The nose of a driverless vehicle has a thin plastic cap with buttons in it. People hit the stop button hard, and this part must take that blow, not the plastic. One part should serve both noses.

Datum: x from the vehicle's middle, y across, z 0 at the cap's flat inside face.

- Flat inside face: x 299 to 392, y ±227, corners of 52 mm radius about (340, ±175).
- Steel shelf below at z −141.4. Two M4 posts rise from it at (378, ±143), to z −2.
- Stop button, 22 mm, at (332, 168): 300 N.
- Front nose: seven 16 mm buttons at x 332, from y 120 to −168 at 48 mm pitch; a 6 mm lamp at (357, 165).
- Rear nose: 16 mm fittings at (332, 120) and (368, 72).
- 240 a year.

The panel needs a flat top against the cap and a direct path down to the shelf beside the stop button. Both come from one piece of 2 mm galvanised steel, laser-cut and folded.

The top is 376 by 88 mm and fits the cap's flat. Its rear edge turns down 14 mm to stiffen it between the buttons. At each end this fold runs on as a leg, 28 mm wide, down to the shelf. The leg spans y 160 to 188, so the stop button at y 168 has its axis only 28 mm in front of it. As a pinned strut the leg buckles at about 1.9 kN, against a blow of 300 N. The M4 posts hold the front edge.

All the holes for both noses are cut in every panel, each 0.5 mm over its fitting. The rear nose leaves some unused under the closed cap, which costs less than a second part.

CAD program (OpenSCAD, mm):

```openscad
// Button panel. Backs the cap and takes the switch nuts; its legs carry a blow on the stop button down to the shelf

$fn = 96;

NOSE_TOP = 250;
CAP_WALL = 2.6;
BUTTON_X = 332;
BUTTON_PITCH = 48;
STOP_Y = 3.5 * BUTTON_PITCH;
BUTTON_Y = [for (k = [1:7]) STOP_Y - k * BUTTON_PITCH];
BUTTON_D = 16;
STOP_D = 22;
LAMP_D = 6;
LAMP_AT = [357, 165];
CHARGE_AT = [368, 72];
PANEL_T = 2;
PANEL_X = [302, 390];
PANEL_LEGS = [160, 188];
CAP_SCREWS = [for (y = [-143, 143]) [378, y]];
SHELF_Z = 100;
SHELF_T = 6;
SHELF_TOP = SHELF_Z + SHELF_T;
CLEAR_M4 = 4.5;

PANEL_TOP = NOSE_TOP - CAP_WALL;

back = PANEL_X[0];
front = PANEL_X[1];
flange = 14;
bend = PANEL_T;  // inside radius
eps = 0.01;

function arc(centre, r, from, to, n = $fn / 4) =
    [for (i = [0:n]) let (a = from + (to - from) * i / n) centre + r * [cos(a), sin(a)]];

// Round holes down through the panel, one at each centre.
module holes(d, centres) {
    for (c = centres)
        translate([c[0], c[1], -PANEL_T - eps])
            cylinder(d = d, h = PANEL_T + 2 * eps);
}

// Section of the folded sheet, x across and z up.
module folded() {
    centre = [back + PANEL_T + bend, -PANEL_T - bend];
    polygon(concat(
        [[front, 0]],
        arc(centre, bend + PANEL_T, 90, 180),
        [[back, -flange], [back + PANEL_T, -flange]],
        arc(centre, bend, 180, 90),
        [[front, -PANEL_T]]
    ));
}

module leg() {
    bottom = SHELF_TOP - PANEL_TOP;
    translate([back, PANEL_LEGS[0], bottom])
        cube([PANEL_T, PANEL_LEGS[1] - PANEL_LEGS[0], -10 - bottom]);
}

difference() {
    union() {
        rotate([90, 0, 0])
            linear_extrude(height = 2 * PANEL_LEGS[1], center = true)
                folded();
        leg();
        mirror([0, 1, 0]) leg();
    }
    holes(STOP_D + 0.5, [[BUTTON_X, STOP_Y]]);
    holes(CLEAR_M4, CAP_SCREWS);
    holes(BUTTON_D + 0.5, concat([for (y = BUTTON_Y) [BUTTON_X, y]], [CHARGE_AT]));
    holes(LAMP_D + 0.5, [LAMP_AT]);
}
```
